To thread new rope, the user pulls back a spring-loaded shoe that presses on the rope inside a small carriage. The part to design is the handle for that. The shoe ends in an M4 hole, threaded to 8.5 mm deep and widened to 4.5 mm over its first 1.9 mm; its mouth lies 15 mm inside the carriage's face when the shoe is forward. Between them sits a hollow lock screw with a 6 mm hexagon opening right through, flush with the face. The shoe moves 9 mm, and the pull rises to 38 N. It is round and free to turn; its 8 mm shank can be reached in the 5 mm gap between the carriage and the rope tube's holder. The handle is worked outdoors with cold, wet fingers and has to come off so that the spring can be changed. One goes into each of 50 machines a year.

Only something slimmer than 6 mm can pass the lock screw, so the stem is 5.5 mm thick. It is 20 mm long, which holds the head 5 mm off the carriage with the shoe forward; fingertips can then hook behind it. The head is 16 mm across, giving a ledge of just over 5 mm all round, and 3 mm thick.

A 7 mm long M4 thread joins it to the shoe, and the stem's end forms the shoulder that it tightens against. The thread runs out over the last 1.2 mm before the shoulder; the hole's wide mouth takes this in and leaves about 5 mm engaged. The shoe would turn along with the knob, so thin-nosed pliers with taped jaws hold its shank in the gap while the knob is tightened or taken off. At 38 N neither thread nor stem is really loaded. Stem, thread and head are one piece of 304, turned from bar and parted off, so there is no joint between them to work loose and nothing to rust. The head's inner edge is chamfered where the fingers pull.

The part in CadQuery (millimetres):

```python
"""Shoe knob. Z = 0 is the shoulder on the shoe's end, 15 mm inside the carriage's face with the shoe forward; +Z points out to the head."""

import cadquery as cq

LEAD_IN = 0.4
PULL_D = 16
PULL_T = 3
PULL_STEM_D = 5.5
PULL_STEM_L = 20
PULL_THREAD = 4
PULL_THREAD_L = 7


def turned(points):
    """Revolve half a round piece's section, as (radius, z), about Z."""
    return cq.Workplane("XZ").polyline(points).close().revolve(360, (0, 0), (0, 1))


PULL_SECTION = [(0, -PULL_THREAD_L), (PULL_THREAD / 2 - LEAD_IN, -PULL_THREAD_L), (PULL_THREAD / 2, LEAD_IN - PULL_THREAD_L), (PULL_THREAD / 2, 0), (PULL_STEM_D / 2, 0), (PULL_STEM_D / 2, PULL_STEM_L),
                (PULL_D / 2 - LEAD_IN, PULL_STEM_L), (PULL_D / 2, PULL_STEM_L + LEAD_IN), (PULL_D / 2, PULL_STEM_L + PULL_T), (0, PULL_STEM_L + PULL_T)]

knob = turned(PULL_SECTION)

result = knob
```
